Electronics at 115 V on top of a laboratory cabinet need a lid that keeps out spills and comes off for service. Taking the case's centre line, front face and top as datum, the case below is 660 mm wide and 550 mm deep; the electronics deck has side walls 657.2 mm apart outside, with screw holes at y = 105 and 445, z = 72, and a rear wall that closes the back up to z = 118.5; at the front, a foam strip 4.8 mm thick lies on a ledge at z = 115, from y = 2 to 11, and an earth lead reaches up to x = -290, y = 290, where it plugs onto a 6.3 x 0.8 mm tab, a part of its own, welded under the lid. The lid is wiped with 70% ethanol, and 3,000 are made a year.

A spill must not reach live parts, so the top, both sides and a lip at the back are one piece of 1.2 mm DC01, laser-cut and bent three times, with no seam above the electronics. Steel also lets the lid be earthed. The tab for the lead and an angle that stiffens the front are welded on first; then the lid is powder-coated, with the tab's blade masked.

Outside it is 660 mm wide, flush with the case. Inside that leaves 657.6 mm, 0.2 mm a side over the deck's walls, which guide it down.

The height is set by the foam. With the top's outside at z = 120, its underside is at 118.8 and squeezes the strip from 4.8 to 3.8 mm, 21%, near the sides, and a little less midway. The deck's rear wall then lies 0.3 mm below the top and props it if someone leans on it. Below the lip, the back stays open, since that wall closes it.

In front, a soft closed-cell strip needs about 15 kPa for 21%, or 86 N over 640 x 9 mm, but the free edge of a plain top rises 1 mm under some 10 N, so midway it barely presses on the strip. A steel angle 25 x 15 x 1.2 mm, 640 mm long, is therefore spot-welded under the top every 40 mm, behind the ledge, from y = 14, with the 25 mm leg down and in front. Together with some 40 mm of the top, it has a second moment of area of 4,900 mm4, so 86 N lift it by 5 x 86 x 640^3 / (384 x 210,000 x 4,900) = 0.3 mm. Midway the strip is still squeezed by 0.7 mm, 15%.

At the back, a top that ends flush with the wall's outside lets a spill creep through the 0.3 mm gap to live parts. So the top runs on over the wall and folds down behind it, in a lip with its inside at y = 556 and its lower edge at z = 105. The wall's vents begin 5 mm below that edge. From a lip 1 mm off the wall, drops would touch the wall and run into them; 6 mm off, they fall clear. The lip stops at the sides' bends, which leaves it 655.2 mm wide, 1.4 mm past the wall at each end. It stands out 7.2 mm behind the case, less than the dolly does.

The sides end 2 mm above the case. Four 4.5 mm holes, two a side, take the screws, so service means undoing four screws, lifting, and unplugging the earth lead.

The part in CadQuery (millimetres):

```python
"""Cover."""

import cadquery as cq

WIDTH = 660
DEPTH = 550
TOP_H = 120
HALF = WIDTH / 2
T = 1.2
CLEAR = 4.5
COVER_SCREWS = [(105, 72), (DEPTH - 105, 72)]
BOTTOM = 2
LIP_Y = DEPTH + 6  # inside of the back lip: drops fall clear of the deck's rear wall
LIP_LOW = 105  # above the wall's vents
ANGLE_L = 640
ANGLE_W = 15
ANGLE_H = 25
ANGLE_Y = 14  # behind the foam's ledge

inside = (
    cq.Workplane("XY", origin=(0, 0, BOTTOM))
    .box(WIDTH - 2 * T, DEPTH, TOP_H - T - BOTTOM, centered=(True, False, False))
    .edges("|Y and >Z")
    .fillet(T)
)

screw_holes = (
    cq.Workplane("YZ")
    .pushPoints(COVER_SCREWS)
    .circle(CLEAR / 2)
    .extrude(HALF + 1, both=True)
)

# Folded down from the top, between the sides' bends
back_lip = (
    cq.Workplane("XY", origin=(0, DEPTH, LIP_LOW))
    .box(WIDTH - 4 * T, LIP_Y + T - DEPTH, TOP_H - LIP_LOW, centered=(True, False, False))
    .edges(">Y and >Z")
    .fillet(2 * T)
    .cut(
        cq.Workplane("XY", origin=(0, DEPTH, LIP_LOW))
        .box(WIDTH, LIP_Y - DEPTH, TOP_H - T - LIP_LOW, centered=(True, False, False))
        .edges(">Y and >Z")
        .fillet(T)
    )
)

# Spot-welded under the top; drawn as one with it, and with a square corner
front_angle = (
    cq.Workplane("XY", origin=(0, ANGLE_Y, TOP_H - T - ANGLE_H))
    .box(ANGLE_L, ANGLE_W, ANGLE_H, centered=(True, False, False))
    .cut(
        cq.Workplane("XY", origin=(0, ANGLE_Y + T, TOP_H - T - ANGLE_H))
        .box(ANGLE_L, ANGLE_W - T, ANGLE_H - T, centered=(True, False, False))
    )
)

result = (
    cq.Workplane("XY", origin=(0, 0, BOTTOM))
    .box(WIDTH, DEPTH, TOP_H - BOTTOM, centered=(True, False, False))
    .edges("|Y and >Z")
    .fillet(2 * T)
    .cut(inside)
    .cut(screw_holes)
    .union(back_lip)
    .union(front_angle)
)
```
